A drone's battery pack slides in from the tail. Wanted: the upper half of its case, which also locks the pack in. y runs aft, z up from the belly, x from the middle.

- The tray below has its rim at z 12.1, 27.4 × 71 mm outside, from y −2 to 69, with 0.9 mm walls and ridges for ultrasonic welding. At its tail end the rim is cut down 3.1 mm over about 11 mm.
- The cell, 25 mm wide, fills y 7 to 52 up to z 11. A 10 mm wide socket at the front, with its top at z 7.5, must be held down.
- The bay's ceiling and door are at z 13.3. The ceiling is only four lips, two on each side, that reach in to x 12.1; between them the bay is open up to a circuit board at z 17. The tail wall's inner face is at about y 61, its outer face at about 62.
- The door has one groove at x 9.5, 2.2 mm wide and up to z 14.6. The pack must fit one way up only.
- Release with one finger, but not by accident.
- 100,000 a year.

Latch, key and lid can be one moulding, and ABS welds to a case of its own kind. The lid is a 1 mm plate with its top at z 13.1, 0.2 mm under the bay's ceiling. Low lips inside the tray's walls centre it for welding, and a rib at the front reaches down to z 7.5 and holds the socket.

The latch is a tongue in the plate, 10 mm wide and 1.5 mm thick, rooted at y 46.5. Its barb is 1.3 mm high and catches 1.1 mm behind the door's upper edge. A finger presses about 21 mm from the root. With E = 2,300 MPa and I = 2.8 mm⁴, lowering the barb by 1.1 mm takes 4 to 5 N: easy, yet firm.

The tab that the finger presses is only 0.6 mm high and lies between two shrouds of 1.8 mm, so a flat surface pressing on the tail does not free the pack. A rib 1.2 × 1.2 mm at x 9.5 runs in the door's groove and blocks a pack turned over.

The model, in build123d:

```python
"""Battery lid."""

from functools import cache
from build123d import *

DRAFT = 1.0
RIB_DRAFT = 0.6
SHELF = 1.1
LEAD_IN = 0.4  # chamfers that lead a part in
TAIL_BULGE = 3
WAIST = [(23.6, -70.5), (26, -60), (28.3, -48), (29.3, -35), (29.5, -10), (29.5, 15), (28.4, 37), (26.6, 49), (24.5, 59.5)]
TAIL_Y = WAIST[-1][1] + TAIL_BULGE
CASE_HALF, CASE_Y, CASE_Z, CASE_WALL, LID_THICK = 13.7, (-2, 69), (1.1, 13.1), 0.9, 1.0
KEY_X = 9.5
KEY_SIZE = (1.2, 1.2)
LATCH_WIDTH, LATCH_THICK, LATCH_ROOT, LATCH_CATCH, LATCH_TIP = 10, 1.5, 46.5, 60.6, 68.5  # about 4 N on the tab free the pack
LATCH_BARB = 1.3
LATCH_TAB = 0.6
LATCH_SHROUD = 1.8
CONNECTOR_SIZE = (10, 6, 5)
CONNECTOR_Z = 5
CELL_STOP_X = 8.5
LID_LIP = 0.8
FAR = 60  # reach of cutters


def drafted(sketch, z0, z1, angle=DRAFT):
    """The sketch at z0, drawn to z1 and narrowing on the way."""
    solids, neutral = [], Plane((0, 0, z0), z_dir=(0, 0, z1 - z0))
    for face in sketch.faces():
        solid = Solid.extrude(Pos(0, 0, z0) * face, (0, 0, z1 - z0))
        solids.append(solid.draft([f for f in solid.faces() if abs(f.normal_at().Z) < 0.5], neutral, angle) if angle else solid)
    return solids[0] if len(solids) == 1 else Compound(solids)


def along_x(outline, x0, x1):
    """A prism on an outline in (y, z)."""
    return Solid.extrude(Plane.YZ.offset(x0) * polygon(*outline), (x1 - x0, 0, 0))


def polygon(*points):
    return Face(Wire.make_polygon(points))


def rib(x, y, z0, z1, angle=RIB_DRAFT):
    """A rib or a cored pocket that spans x and y at z0."""
    return drafted(polygon((x[0], y[0]), (x[1], y[0]), (x[1], y[1]), (x[0], y[1])), z0, z1, angle)


def span(middle, length):
    return middle - length / 2, middle + length / 2


def both_sides(shape, plane=Plane.YZ):
    return [shape, shape.mirror(plane)]


CASE_RIM = CASE_Z[1] - LID_THICK


def case_outline(inset=0):
    with BuildSketch() as plan:
        with Locations((0, sum(CASE_Y) / 2)):
            RectangleRounded(2 * (CASE_HALF - inset), CASE_Y[1] - CASE_Y[0] - 2 * inset, 1.5 - inset)
    return plan.sketch


@cache
def make_battery_lid():
    """With the key, and the latch: a tongue whose barb catches inside the tail, and a tab that lies between two shrouds."""
    top, under, slot = CASE_Z[1], CASE_Z[1] - LATCH_THICK, LATCH_WIDTH / 2 + 1
    with BuildPart() as p:
        add(drafted(case_outline(), CASE_RIM, top, 0))
        add(along_x([(CASE_Y[0], top - LEAD_IN), (CASE_Y[0] + LEAD_IN, top), (CASE_Y[0], top)], -FAR, FAR), mode=Mode.SUBTRACT)
        add(both_sides(rib(span(CASE_HALF - CASE_WALL - 0.55, CASE_WALL), (CASE_Y[0] + 2, CASE_Y[1] - 2), CASE_RIM, CASE_RIM - LID_LIP)))
        add([rib(span(x, 4), span(y, CASE_WALL), CASE_RIM, CASE_RIM - LID_LIP) for x in (-CELL_STOP_X, CELL_STOP_X) for y in (CASE_Y[0] + CASE_WALL + 0.55, CASE_Y[1] - CASE_WALL - 0.55)])
        add(rib(span(0, CONNECTOR_SIZE[0]), (CASE_Y[0] + 0.1, CASE_Y[0] + 0.1 + SHELF), CASE_RIM, CONNECTOR_Z + CONNECTOR_SIZE[2] / 2))
        add(along_x([(CASE_Y[0] + 1.5, top), (CASE_Y[0] + 3, top + KEY_SIZE[1]), (TAIL_Y, top + KEY_SIZE[1]), (TAIL_Y, top)], *span(KEY_X, KEY_SIZE[0])))
        add(both_sides(rib((slot + 0.1, slot + 0.1 + SHELF), (TAIL_Y + 0.3, LATCH_TIP), top, top + LATCH_SHROUD)))
        add(rib(span(0, 2 * (CASE_HALF - CASE_WALL - 0.5)), (LATCH_ROOT - 6, LATCH_ROOT), CASE_RIM, under, 0))
        add(rib(span(0, 2 * slot), (LATCH_ROOT, CASE_Y[1] + 1), under, top, 0), mode=Mode.SUBTRACT)
        with BuildSketch(Plane.YZ):
            Polygon((LATCH_ROOT, under), (LATCH_TIP, under), (LATCH_TIP, top + LATCH_TAB), (LATCH_TIP - 2.5, top + LATCH_TAB), (LATCH_TIP - 3.5, top), (LATCH_CATCH, top),
                    (LATCH_CATCH, top + LATCH_BARB), (LATCH_CATCH - 0.5, top + LATCH_BARB), (LATCH_CATCH - 3.5, top), (LATCH_ROOT, top), align=None)
        extrude(amount=LATCH_WIDTH / 2, both=True)
    return p.part


result = make_battery_lid()
```
